Four battery packs, each 65 mm wide, 200 long, 90 high and 2.6 kg, stand side by side in a drone's body, on a 4 mm foam pad that is glued to this part and cut out round the screw heads under them; some makes are up to 208 mm long. This part is also the compressed upper chord of the frame. From its centre, six arm roots at 60 degree steps, starting on the x axis, offer M4 screws 84 mm out and 5.9 mm registers, 1.4 mm high, 150 mm out, both 20 mm to either side of the radius; a register may press with 0.8 kN. Two braces take M4 screws at (±50, ±150.3). Battery sockets rise through the zone within 41 mm of x = 0 and between 131 and 145 mm from y = 0, on both sides. Straps 20 mm wide must pass round each pair of packs, 40 mm either side of the middle. The part lifts out through an opening of 173 mm radius. 100 a year.

One sheet can be chord and battery tray if its ends turn up. I take 1.5 mm 5052-H32, because it folds at a 1.5 mm inside radius where 6061-T6 would be likely to crack. A register loads its hole with 0.8 kN / (5.9 × 1.4 mm), about 97 MPa, roughly half the sheet's yield.

- The bay is 263 mm wide. Six end stops, three at each end, stand 208 mm apart and 16 mm high, 12 mm of it above the pad, so the packs can't slide out lengthwise. The twelve inner screws' button heads stand 2.2 mm proud under the packs; never strap packs in without the pad, or the heads press into their cells.
- A lobe 54 mm wide reaches over each root, and four ears reach the brace screws. The ears start 44 mm from the middle, beside the battery sockets.
- The 96 × 104 mm centre window passes the straps on their inner side; they go round the deck's edge on the outer. Further windows save mass.
- Register holes are 6 mm and reamed; screw holes are 4.5 mm, so they don't fight the registers.

Every corner stays inside 168 mm radius, so the deck lifts straight out.

The model, in build123d:

```python
"""Deck. The frame's upper chord. It carries the packs between six upturned end stops, and lifts out with no wire on it."""

import functools
import math
from build123d import *

def sin(degrees):
    return math.sin(math.radians(degrees))


def cos(degrees):
    return math.cos(math.radians(degrees))


def turned(x, y, degrees):
    return x * cos(degrees) - y * sin(degrees), x * sin(degrees) + y * cos(degrees)


ARM_COUNT = 6
FIRST_ARM = 240
ARM_ANGLES = [(FIRST_ARM + k * 360 / ARM_COUNT) % 360 for k in range(ARM_COUNT)]
M4_HOLE = 4.5
DECK_T = 1.5
ROOT_INNER, ROOT_HEAD, ROOT_HEEL, ROOT_Y = 84, 150, 162, 20  # radii of its inner, upper outer and lower outer lugs
REGISTER_HOLE = 6
INNER_LUGS, HEAD_LUGS, HEEL_LUGS = ([turned(r, y, a) for a in ARM_ANGLES for y in (-ROOT_Y, ROOT_Y)] for r in (ROOT_INNER, ROOT_HEAD, ROOT_HEEL))
BEAM_BOLT_X, BEAM_Y = turned(ROOT_HEEL, ROOT_Y, 60)
BRACE_X = 50
BRACE_BOLTS = [(x, y) for y in (-BEAM_Y, BEAM_Y) for x in (-BRACE_X, BRACE_X)]
LOBE_R, LOBE_W, DECK_WINDOW = 157, 54, (96, 104)
EAR_W, EAR_L, EAR_EDGE = 22, 36, 6
PACK_W = 65
PAIR_X = 66.5
BAY_W, BAY_L = 2 * (PAIR_X + PACK_W), 208
STOPS, STOP_H, STOP_BEND_R, STOP_CORNER_R = [(-112, 20), (0, 44), (112, 20)], 16, 1.5, 4  # place and width of the packs' end stops


def bay_outline(length):
    """What lies under the packs, with its windows."""
    with BuildSketch(mode=Mode.PRIVATE) as bay:
        RectangleRounded(BAY_W, length, 4)
        RectangleRounded(*DECK_WINDOW, 24, mode=Mode.SUBTRACT)
        with GridLocations(202, 122, 2, 2):
            RectangleRounded(42, 58, 10, mode=Mode.SUBTRACT)
        with GridLocations(0, 172, 1, 2):
            SlotOverall(28, 18, mode=Mode.SUBTRACT)
    return bay.sketch


STOP_ROOT = BAY_L / 2 - STOP_BEND_R


@functools.cache
def deck_outline():
    """The flat part of the deck: the packs' bay, a lobe over each root, and ears over the braces."""
    with BuildSketch(mode=Mode.PRIVATE) as outline:
        add(bay_outline(2 * STOP_ROOT))
        with PolarLocations((LOBE_R + ROOT_INNER) / 2, ARM_COUNT):
            RectangleRounded(LOBE_R - ROOT_INNER, LOBE_W, 6)
        with GridLocations(2 * (BRACE_X - EAR_EDGE) + EAR_W, 2 * (BEAM_Y + EAR_EDGE) - EAR_L, 2, 2):
            RectangleRounded(EAR_W, EAR_L, EAR_EDGE)
        with PolarLocations((ROOT_HEAD + ROOT_INNER) / 2, ARM_COUNT):
            SlotOverall(46, 22, mode=Mode.SUBTRACT)
        for d, places in ((M4_HOLE, INNER_LUGS + BRACE_BOLTS), (REGISTER_HOLE, HEAD_LUGS)):
            with Locations(*places):
                Circle(d / 2, mode=Mode.SUBTRACT)
    return outline.sketch


with BuildPart() as stops:
    for x, width in STOPS:
        with BuildSketch(Plane.YZ.offset(x)):
            with Locations((STOP_ROOT, DECK_T + STOP_BEND_R)):
                Circle(STOP_BEND_R + DECK_T)
                Circle(STOP_BEND_R, mode=Mode.SUBTRACT)
                Rectangle(STOP_H, STOP_H, align=(Align.MIN, Align.MAX), mode=Mode.INTERSECT)
            with Locations((BAY_L / 2, DECK_T + STOP_BEND_R)):
                Rectangle(DECK_T, STOP_H - STOP_BEND_R, align=Align.MIN)
        extrude(amount=width / 2, both=True)
    fillet(stops.edges().filter_by(Axis.Y).group_by(Axis.Z)[-1], STOP_CORNER_R)
with BuildPart() as deck:
    extrude(deck_outline(), DECK_T)
    with PolarLocations(0, 2):
        add(stops.part)

result = deck.part
```
